M4 screws hold plastic pieces to aluminium ones throughout a robot gripper. Plastic creeps, so the screw's clamping force must bypass it, and most of these joints must also be located. One sleeve has to do both.

From the joint face:

- Aluminium side: a seat 6 mm in diameter and 2.5 mm deep round the M4 thread.
- Plastic side: a floor 4 mm thick, machined on both sides, with a reamed hole of 5.97 mm (6.2 mm where only clamping is needed). Behind it is a counterbore 9.5 mm wide.
- Screw: M4 cap screw with a 7 mm head, tightened to 2 N m, which gives about 2,500 N.

The plastic should be held firmly but hardly squeezed. Some sleeves are in view. We use 1,600 a year.

The sleeve stands on the floor of the aluminium seat and carries the screw's head, so the force runs through steel. A collar under the head holds the plastic down.

Seat and floor add up to 6.5 mm. I make the length below the collar 6.45 mm, so the collar nips the 4 mm floor by 0.05 mm, about 1%. The collar is 9 mm wide, to spread that load inside the counterbore, and 1 mm thick.

An outside diameter of 5.95 mm slides into both holes and still locates. The 4.3 mm bore clears the screw. After the 0.3 mm chamfer the end has 8 mm² left, and 2,500 N on it gives about 310 MPa. That calls for cold-drawn 303 rather than annealed bar.

It is turned from bar, parted off, faced on the collar, then blackened for looks.

CAD program (CadQuery, mm):

```python
"""Centring sleeve.

Z runs toward the screw's head from the collar's underside, which sits 3.95 mm from the joint face.
"""

import cadquery as cq

SEAT_DEPTH = 2.5
NIP = 0.05
SLEEVE_D, SLEEVE_BORE, SLEEVE_EDGE = 5.95, 4.3, 0.3
COLLAR_D, COLLAR_T = 9, 1
SLEEVE_GRIP = 4
SLEEVE_L = SLEEVE_GRIP + SEAT_DEPTH - NIP
outside = SLEEVE_D
bore = SLEEVE_BORE
length = SLEEVE_L
collar = COLLAR_D

sleeve = (
    cq.Workplane("XY")
    .circle(outside / 2)
    .extrude(-length)
    .faces("<Z")
    .edges()
    .chamfer(SLEEVE_EDGE)
    .faces(">Z")
    .workplane()
    .circle(collar / 2)
    .extrude(COLLAR_T)
    .faces(">Z")
    .edges()
    .chamfer(SLEEVE_EDGE)
    .faces(">Z")
    .workplane()
    .hole(bore)
)

result = sleeve
```
